Inside a machine's control cabinet, the power supplies and drives hang on an upright sheet-metal channel. This part stands it on the machine's deck.

- Datum: the channel's front face, at the middle of its width
- Channel: 370 mm wide, 2.5 mm steel, 920 mm high with this part, side lips reaching 30 mm to the rear
- Equipment: 15 kg on the front face, its centre of gravity about 50 mm before it; the channel weighs about 8 kg
- Deck: 8 mm steel with M6 threads 170 mm to each side, 18 mm behind and 44 mm before the datum; M6 × 14 screws
- A cabinet wall stands 41 mm behind the datum
- Bolted down from above before the equipment is hung
- Yearly need: 200

The weight hangs forward, so the foot must reach further to the front than to the rear. I let it run 56 mm before the channel's face and 32 mm behind. Equipment and channel together have their centre of gravity roughly 31 mm before the face, which is inside the front screws at 44 mm, so the stand doesn't lean on its screws to stay upright. The rear edge keeps 9 mm from the cabinet wall.

A flat plate of S235 does this, laser cut and welded under the channel. At 380 mm wide it stands out 5 mm past each lip, where a weld can lie. With 8 mm of thickness it stays stiff under a tall stand, and an M6 × 14 screw still has 6 mm in the deck. Four 6.6 mm holes take the screws. Foot and channel are zinc plated together after welding.

The part in CadQuery (millimetres):

```python
"""Mounting plate foot. The middle of the channel's front face lies at x = -515, y = -137, and its front looks toward +y; z = 0 is the deck's top."""

import cadquery as cq

STAND_FOOT_T = 8


class Stand:
    """An upright channel that faces +y, welded on a foot plate"""

    def __init__(self, x, y, w, behind, before):
        self.x = x
        self.y = y
        self.w = w
        self.behind = behind  # the foot's reach from the face
        self.before = before


PLATE_STAND = Stand(x=-515, y=-137, w=370, behind=32, before=56)
CLEARANCE = {3: 3.4, 4: 4.5, 5: 5.5, 6: 6.6, 8: 9, 10: 11, 12: 13.5}


def grid(xs, ys):
    return [(x, y) for x in xs for y in ys]


def stand_foot_pattern(stand):
    return grid((stand.x - stand.w / 2 + 15, stand.x + stand.w / 2 - 15), (stand.y - stand.behind + 14, stand.y + stand.before - 12))


stand = PLATE_STAND

result = (
    cq.Workplane("XY")
    .center(stand.x, stand.y + (stand.before - stand.behind) / 2)
    .rect(stand.w + 10, stand.behind + stand.before)
    .extrude(STAND_FOOT_T)
    .edges("|Z")
    .fillet(4)
    .faces(">Z")
    .workplane(origin=(0, 0, 0))
    .pushPoints(stand_foot_pattern(stand))
    .hole(CLEARANCE[6])
)
```
